On a folding drone arm, the motor leads cross an open hinge and enter the outer tube. This part sits in the mouth of that tube. It guards the leads and gives the hinge's screws something to hold in. Distances count from the tube's end face, inward.

- Tube: carbon, 40 mm outside and 36 mm inside.
- Two M3 countersunk screws come through the hinge shell and the tube wall from one side, at 10.7 and 36.7 mm. Their tips reach to 14.2 mm from the axis.
- The hinge shell begins 1 mm in front of the tube's end. Beyond it lies a 32 mm passage with metal edges.
- The leads run in a 16 mm conduit, which slides about 60 mm in and out as the arm swings through 114 degrees.
- The part stays in the tube for good, in damp and vibration.
- 6,000 a year.

The leads must slide without chafing, and the screws need thread where the thin carbon wall offers none. A moulded bush in PA6-GF30 does both.

Its 26 mm throat leaves the 16 mm conduit free. Towards the hinge the bore flares in a smooth curve, and a lip stands 4 mm beyond the flange, 30.6 mm across. It reaches into the 32 mm passage, so the leads bend over plastic and not over metal edges.

A 1 mm flange covers the tube's cut end and fills the gap to the hinge shell. Three ribs, 35.8 mm across, centre the bush in the 36 mm bore; the spaces between them hold epoxy. Two ribs lie at the screws, where bosses take M3 inserts 4 mm long. The body between the ribs is only 2.2 mm thick, which keeps the part light and the moulding free of lumps.

The model, in CadQuery:

```python
"""Tube liner. A ribbed bush that carries the shell screws' inserts, and whose lip keeps the leads off the metal edges"""

import math
import cadquery as cq

DRAFT = 0.6  # bore and body
WALL_DRAFT = 1
DIE_DRAFT = 3  # insert bosses, and the start of the bore's flare
LEAD_IN = 0.5
TUBE_D = 40
TUBE_WALL = 2
TUBE_R = TUBE_D / 2
SHELL_START = 0.3
LINER_D, LINER_BORE, LINER_L, LINER_WALL = TUBE_D - 2 * TUBE_WALL - 0.2, 26, 44, 2.2
LINER_FLANGE, LINER_LIP, LINER_INSERT = 1, (30.6, 4), (4, 4)
TUBE_START = SHELL_START + LINER_FLANGE
SHELL_SCREWS_X = (12, 38)


def tan(angle):
    return math.tan(math.radians(angle))


def turned(profile):
    """A body of revolution about z from (radius, height) corners."""
    return cq.Workplane("XZ").polyline(profile).close().revolve(360, (0, 0, 0), (0, 1, 0))


def peg(d, start, end, draft=DRAFT):
    """A boss or core pin on z, d across at start, that narrows towards end."""
    return turned([(0, start), (d / 2, start), (d / 2 - abs(end - start) * tan(draft), end), (0, end)])


ribs_z = [x - TUBE_START for x in SHELL_SCREWS_X]
LINER_SEATS = [cq.Location((0, 0.5 - LINER_D / 2, z), (1, 0, 0), 90) for z in ribs_z]


def tube_liner_bore():
    """It flares towards the hinge, where the leads bend."""
    throat, (lip_d, lip_l) = LINER_BORE / 2, LINER_LIP
    mouth = -LINER_FLANGE - lip_l
    flare = lip_d / 2 - 0.6 - throat
    # the arc leaves the throat at DIE_DRAFT; bow is its rise over its chord
    bow = tan((math.degrees(math.atan2(flare, -mouth)) - DIE_DRAFT) / 2) / 2
    return (
        cq.Workplane("XZ")
        .moveTo(throat, 0)
        .lineTo(throat + LINER_L * tan(DRAFT), LINER_L)
        .lineTo(0, LINER_L)
        .lineTo(0, mouth)
        .lineTo(throat + flare, mouth)
        .threePointArc((throat + flare / 2 + bow * mouth, mouth / 2 - bow * flare), (throat, 0))
        .close()
        .revolve(360, (0, 0, 0), (0, 1, 0))
    )


bore, outer, body, (lip_d, lip_l) = tube_liner_bore(), LINER_D / 2, LINER_BORE / 2 + LINER_WALL, LINER_LIP
liner = turned([(0, -LINER_FLANGE - lip_l), (lip_d / 2, -LINER_FLANGE - lip_l), (lip_d / 2 + lip_l * tan(WALL_DRAFT), -LINER_FLANGE), (TUBE_R - 0.2, -LINER_FLANGE),
                (TUBE_R - 0.2, -0.05), (outer, 0), (outer, 1.2), (body, 1.6), (body + LINER_L * tan(DRAFT), LINER_L), (0, LINER_L)])
rib = turned([(0, -1.6), (outer - LEAD_IN, -1), (outer, -0.9), (outer, 0.4), (outer - LEAD_IN, 1), (0, 1.6)])
for z in (*ribs_z, sum(ribs_z) / 2):
    liner = liner.union(rib.translate((0, 0, z)))
for seat in LINER_SEATS:
    liner = (
        liner.union(cq.Workplane(obj=peg(2 * LINER_INSERT[0], 0, -LINER_INSERT[1] - 1, -DIE_DRAFT).val().moved(seat)))
        .cut(cq.Workplane(obj=peg(2 * LINER_INSERT[0], 0, 1, -DIE_DRAFT).val().moved(seat)))
        .cut(cq.Workplane(obj=peg(LINER_INSERT[0], 0, -LINER_INSERT[1] - 2, 0).val().moved(seat)))
    )

result = liner.cut(bore)
```
